Between two fixed bronze bushes of 2.0 mm bore, whose flange faces stand 5.0 mm apart, a servo needs a pinion that carries one wheel and drives another. From the lower flange face, the carried wheel's hub lies between 0.25 and 1.45 mm and has a toothed hole of 3.7 to 4.6 mm; the driven wheel, 46 teeth at module 0.4 with a shift of −0.325, lies between 1.75 and 4.75 mm, 11.25 mm away, and turns 4.6 times slower. Each bush is 3 mm deep. Stall torque is 0.47 N·m, which puts 235 N on the teeth and about 145 N on the upper bush; 5,000 a year, greased.

Ten teeth follow from the ratio, and their root circle is only 3.36 mm across. A bore for a 2 mm pin would leave 0.68 mm under teeth that carry 235 N. So the pinion is solid and turns on journals of its own.

These are ground to 1.985 mm, which leaves 0.015 mm of play, and are 2.9 mm long. The upper one sees 145 × 1.6 / 0.77 = 300 MPa in bending, easy for case-hardened 16MnCr5.

The part is turned in two chuckings and hobbed straight through. A shift of +0.45 thickens the tooth roots, which a 10-tooth pinion would otherwise have undercut. At the lower end the teeth are turned down to 4.62 mm and lock into the wheel's hub.

Ground collars, 3 mm across and 0.15 mm high, meet the flanges at both ends and leave 0.2 mm of end float.

The part in FreeCAD (millimetres):

```python
"""Second pinion. Its shoulder, where the carried wheel's hub ends, is at z = 0, 1.45 mm above the lower flange face."""

import math

import FreeCAD as App
import Part
from FreeCAD import Vector

EDGE = 0.2
PIN_D = 2
PRESSURE_ANGLE = 20
MODULE = 0.4
TEETH = 10
SHIFT = 0.45
JOURNAL_PLAY = 0.015
PRESS = 0.02
COLLAR_D = 3
COLLAR = 0.15
BREAK = 0.1  # chamfer on teeth
PINION_FACE = 3.3
SPIGOT = 4.6
SEAT = 1.2
JOURNAL_LONG = 2.9

tip_r = MODULE * (TEETH / 2 + 1 + SHIFT)
root_r = tip_r - 2.25 * MODULE


def half_tooth(r):
    """Half the angle that an involute tooth takes at radius r."""
    pressure, pitch_r = math.radians(PRESSURE_ANGLE), MODULE * TEETH / 2
    roll = math.acos(min(pitch_r * math.cos(pressure) / r, 1))
    thick = MODULE * (math.pi / 2 + 2 * SHIFT * math.tan(pressure))
    return thick / 2 / pitch_r + math.tan(pressure) - pressure - math.tan(roll) + roll


def polar(r, angle, z):
    return Vector(r * math.cos(angle), r * math.sin(angle), z)


def teeth(z):
    """The gear's outline at level z, with one tooth on +X."""
    step = 2 * math.pi / TEETH
    foot = MODULE * TEETH / 2 * math.cos(math.radians(PRESSURE_ANGLE))
    edges = []
    for k in range(TEETH):
        middle = k * step
        rise, fall = ([polar(r, middle + side * half_tooth(r), z) for r in (foot, (foot + tip_r) / 2, tip_r)] for side in (-1, 1))
        before, after, following = (polar(root_r, middle + a, z) for a in (-half_tooth(foot), half_tooth(foot), step - half_tooth(foot)))
        edges += [
            Part.makeLine(before, rise[0]),
            Part.Arc(*rise).toShape(),
            Part.makeLine(rise[-1], fall[-1]),
            Part.Arc(*fall[::-1]).toShape(),
            Part.makeLine(fall[0], after),
            Part.makeLine(after, following),
        ]
    return Part.Face(Part.Wire(edges))


def journal(shoulder, way):
    """From the end of one of the second pinion's journals to its shoulder."""
    r, end = (PIN_D - JOURNAL_PLAY) / 2, shoulder + way * JOURNAL_LONG
    return [(r - EDGE, end), (r, end - way * EDGE), (r, shoulder)]


# From the thrust collar over the spigot to the far end of the teeth; the shoulder is at z = 0.
spigot = (SPIGOT + PRESS) / 2
outside = tip_r + 1  # clear of the tooth tips
spigot_end = [
    (COLLAR_D / 2, -SEAT - COLLAR),
    (COLLAR_D / 2, -SEAT),
    (spigot - BREAK, -SEAT),
    (spigot, -SEAT + BREAK),
    (spigot, 0),
    (outside, 0),
    (outside, PINION_FACE),
]
far_collar = [(COLLAR_D / 2, PINION_FACE), (COLLAR_D / 2, PINION_FACE + COLLAR)]
blank = journal(-SEAT - COLLAR, -1) + spigot_end + far_collar + journal(PINION_FACE + COLLAR, 1)[::-1]

low, high = blank[0][1], blank[-1][1]
points = [Vector(r, 0, z) for r, z in [(0, low), *blank, (0, high), (0, low)]]
turned = Part.Face(Part.makePolygon(points)).revolve(Vector(0, 0, 0), Vector(0, 0, 1), 360)
turned.rotate(Vector(0, 0, 0), Vector(0, 0, 1), 180 / TEETH)  # the seam lies in a gap between teeth

result = turned.common(teeth(low).extrude(Vector(0, 0, high - low)))
Part.show(result)
```
